The middle body of a fanless servo motor holds the stator and joins two end shields. Stations count back from the front joint face; x, y and angles are about the shaft's axis, seen from the rear.

- Stator core: 90.1 mm across, from 20 to 90. Its tongue, 4 wide, reaches radius 45.9 at 285 degrees. Hold it against 22.8 N m and take its heat.
- Winding ends: 87 mm across before the core, 91 mm behind it. Behind it live terminals and their pads reach radius 43.5 and need 3.5 mm of air to the housing.
- Shields: joints at 0 and 115, each with a sealed 94 h6 register 6 long. The rotor runs with 0.5 mm of air, so all seats must be coaxial.
- M5 screws: in front at (±45, ±29) and (±29, ±45), entering 11 mm; at the rear at (±45, ±29), entering 14 mm.
- A 3 mm dowel at (22.5, −45.8), 6 mm into the rear face.
- M8 screw heads, 13 mm wide, on a 115 mm circle at the corners need free access from behind.
- Outside: 100 mm square at most. 8,000 a year.

The section is the same all along, so I extrude it in 6063-T6, saw it 1 mm over length and face both ends square to the registers, to 115 mm. A casting would need draft in the long bore.

The extruded bore is 88 mm. Turning it to 90 mm from station 20 leaves a 1 mm shoulder that stops the core. From 92 it opens to 94 mm, so the core drops in from the rear. The housing goes on hot with epoxy and grips by 0.1 mm; the bond alone would see 22,800 / 45 / 19,800 = 0.03 MPa.

The tongue's groove comes with the extrusion: 4.4 mm wide, out to radius 46.3. The registers are bored to radius 47, which removes the groove there and gives the seals a full ring.

The wall is 5 mm at the core and 3 mm at the registers. The corners are relieved to radius 50, 1 mm clear of the M8 heads. The M5 threads are 16 mm deep.

The model, in CadQuery:

```python
"""Stator housing. The solid's z = 0 is the front joint face, and z runs rearward; the constants named _AT and _END count from the motor flange's face, 20 mm before it."""

import math
import cadquery as cq

SQUARE = 100
LAND = 65.5  # width of each flat side
RELIEF_ROOT, RELIEF_R = 50, 20  # corner reliefs for the mounting bolts: depth from the axis, and radius
EDGE_R = 1.4
HOUSING_AT = 20
REAR_AT = 135
SEAM = 0.4  # the housing's broken edges mark both of its joints
TIE_X, TIE_Y = 45, 29  # screws of both shields, at 3 N m; they only clamp, and the registers take the side load
TIE_THREAD = 5
TIE_PITCH = 0.8
TIE_TAPPED = 16
TIE_DRILLED = 19
LEAD_IN = 0.5
REGISTER_D = 94
REGISTER_DEPTH = 6.5
DOWEL = (22.5, -45.8)
DOWEL_D = 3
DOWEL_REAMED = 6.5
DOWEL_DRILLED = 8
DOWEL_EDGE = 0.3
STATOR_D = 90
STATOR_SHEET, STATOR_SHEETS, STACK_AT = 0.35, 200, 40
STACK = STATOR_SHEET * STATOR_SHEETS
STACK_END = STACK_AT + STACK
STATOR_SEAT_END = STACK_END + 2  # behind it the housing has the register's bore, 3.5 clear of the terminals and their pads
TONGUE_W, TONGUE_TOP, TONGUE_ANGLE, TONGUE_PLAY = 4, 45.9, 285, 0.4
EXTRUDED_BORE = 88


def tan(degrees):
    return math.tan(math.radians(degrees))


SIGNS = [(1, 1), (-1, 1), (-1, -1), (1, -1)]
SIDE_TIES = [(i * TIE_X, j * TIE_Y) for i, j in SIGNS]
TOP_TIES = [(i * TIE_Y, j * TIE_X) for i, j in SIGNS]


def revolved(corners):
    """Corners (radius, z), revolved about the axis."""
    return cq.Workplane("XZ").polyline(corners).close().revolve(360, (0, 0, 0), (0, 1, 0))


def body_outline():
    """Four flats and four corner reliefs."""
    half, land, centre = SQUARE / 2, LAND / 2, (RELIEF_ROOT + RELIEF_R) / math.sqrt(2)
    kink, root = centre - math.sqrt(RELIEF_R ** 2 - (centre - land) ** 2), RELIEF_ROOT / math.sqrt(2)
    quarter = [(half, land), (kink, land), (land, kink), (land, half)]
    outline = cq.Workplane("XY").moveTo(half, -land)
    for i, j in SIGNS:
        a, b, c, d = [(i * x, j * y) for x, y in quarter[::i * j]]
        outline = outline.lineTo(*a).lineTo(*b).threePointArc((i * root, j * root), c).lineTo(*d)
    return outline.close()


def tapped_hole(thread, pitch, tapped, drilled):
    """A blind tapped hole that goes down from z = 0."""
    core = (thread - pitch) / 2
    return revolved([(0, 0), (thread / 2, 0), (thread / 2, -tapped), (core, -tapped), (core, -drilled), (0, -drilled - core / tan(70))])


HOUSING_L = REAR_AT - HOUSING_AT


def tongue_groove():
    """The groove for the stator's tongue, along the whole bore."""
    return (
        cq.Workplane("XY")
        .center(TONGUE_TOP + TONGUE_PLAY - 6 / 2, 0)
        .rect(6, TONGUE_W + TONGUE_PLAY)
        .extrude(HOUSING_L)
        .edges("|Z")
        .fillet(0.5)
        .rotate((0, 0, 0), (0, 0, 1), TONGUE_ANGLE)
    )


def dowel_hole():
    """Chamfered and reamed, with the drill's point below."""
    r, core = DOWEL_D / 2, DOWEL_D / 2 - 0.1
    return revolved([(0, 0), (r + DOWEL_EDGE, 0), (r, -DOWEL_EDGE), (r, -DOWEL_REAMED), (core, -DOWEL_REAMED), (core, -DOWEL_DRILLED),
                     (0, -DOWEL_DRILLED - core / tan(70))])


r, seat, shoulder, step, end = REGISTER_D / 2, STATOR_D / 2, STACK_AT - HOUSING_AT, STATOR_SEAT_END - HOUSING_AT, HOUSING_L

front_register = revolved([(0, 0), (r + LEAD_IN, 0), (r, 2 * LEAD_IN), (r, REGISTER_DEPTH), (0, REGISTER_DEPTH)])
stator_seat = revolved([(0, shoulder), (seat, shoulder), (seat, step - 2 * LEAD_IN), (seat + LEAD_IN, step), (r, step),
                        (r, end - 2 * LEAD_IN), (r + LEAD_IN, end), (0, end)])

rear_tie = tapped_hole(TIE_THREAD, TIE_PITCH, TIE_TAPPED, TIE_DRILLED)
front_tie = rear_tie.mirror("XY")
front_ties = cq.Workplane("XY").pushPoints(SIDE_TIES + TOP_TIES).eachpoint(lambda loc: front_tie.val().moved(loc), True)
rear_ties = cq.Workplane("XY", origin=(0, 0, end)).pushPoints(SIDE_TIES).eachpoint(lambda loc: rear_tie.val().moved(loc), True)

housing = (
    body_outline()
    .extrude(end)
    .edges("|Z")
    .fillet(EDGE_R)
    .faces("<Z or >Z")
    .edges()
    .chamfer(SEAM)
    .cut(cq.Workplane("XY").circle(EXTRUDED_BORE / 2).extrude(end))
    .cut(tongue_groove())
    .cut(front_register)
    .cut(stator_seat)
    .cut(dowel_hole().translate((*DOWEL, end)))
    .cut(front_ties)
    .cut(rear_ties)
)

result = housing
```
